Inside a sealed drone hull, one part carries the flight board and the radio link module above the power board. Positions are from the centre of the stack, x right, y aft.

- Below: four M3 aluminium spacers at (±25.5, ±25.5), standing on the belly plate's stack, which is the way out for heat.
- Above: the flight board, 56 mm square, on four M3 rubber mounts at (±15.25, ±15.25).
- Also above: the link module, 50 x 26 mm, centred on (28, -46), with M2 threads in its underside on a 44 x 20 mm pattern. It gives off 6 W, and no air moves in the hull.
- The finished stack goes in through a 122 mm square opening on the same centre.
- Yearly quantity 1,000.

Nothing here is heavy; the 6 W decide. With no moving air the heat must go through the part to the spacers, so a plastic tray is out and I use aluminium sheet.

The plate is 62 mm square round the spacers and the rubber mounts, with a tongue at the front right under the whole module. The tongue reaches x = 54 and y = -60, inside the opening's ±61. From the module's middle to the nearest spacer is about 20 mm, through sheet 29 mm wide and 1.5 mm thick: 0.020 / (138 x 0.029 x 0.0015) = 3.3 K/W, or some 20 K at 6 W. Thinner sheet would raise that in proportion.

It is all one flat outline, so a laser cuts it with every hole: eight of 3.4 mm for the spacers and mounts, and four of 2.4 mm for the module's screws. There is a 20 mm window in the middle. Outside corners have a 3 mm radius. Anodising follows.

CAD program (build123d, mm):

```python
"""Deck. It carries the link module's heat to the spacers, and so to the belly plate."""

from build123d import *

STACK_XY = 25.5
DECK_T = 1.5
DECK_W = 62
DECK_WINDOW = 20
FLIGHT_PITCH = 30.5  # standard flight board pattern, M3
LINK_AT, LINK_SIZE, LINK_HOLES = (28, -46), (50, 26, 6), (44, 20)


def square(x, y):
    return [(-x, -y), (x, -y), (x, y), (-x, y)]


LINK_SCREWS = [(LINK_AT[0] + x / 2, LINK_AT[1] + y / 2) for x, y in square(*LINK_HOLES)]

half, (x, y), (length, width, _) = DECK_W / 2, LINK_AT, LINK_SIZE
left, right, front, rear = x - length / 2 - 1, x + length / 2 + 1, y - width / 2 - 1, y + width / 2
with BuildPart() as deck:
    with BuildSketch() as plan:
        Polygon((-half, half), (-half, -half), (left, -half), (left, front), (right, front), (right, rear + 1), (half, rear + 1), (half, half), align=None)
        fillet(plan.vertices(), 3)
        RectangleRounded(DECK_WINDOW, DECK_WINDOW, 4, mode=Mode.SUBTRACT)
    extrude(amount=DECK_T)
    with Locations(*square(STACK_XY, STACK_XY), *square(FLIGHT_PITCH / 2, FLIGHT_PITCH / 2)):
        Hole(1.7)
    with Locations(*LINK_SCREWS):
        Hole(1.2)

result = deck.part
```
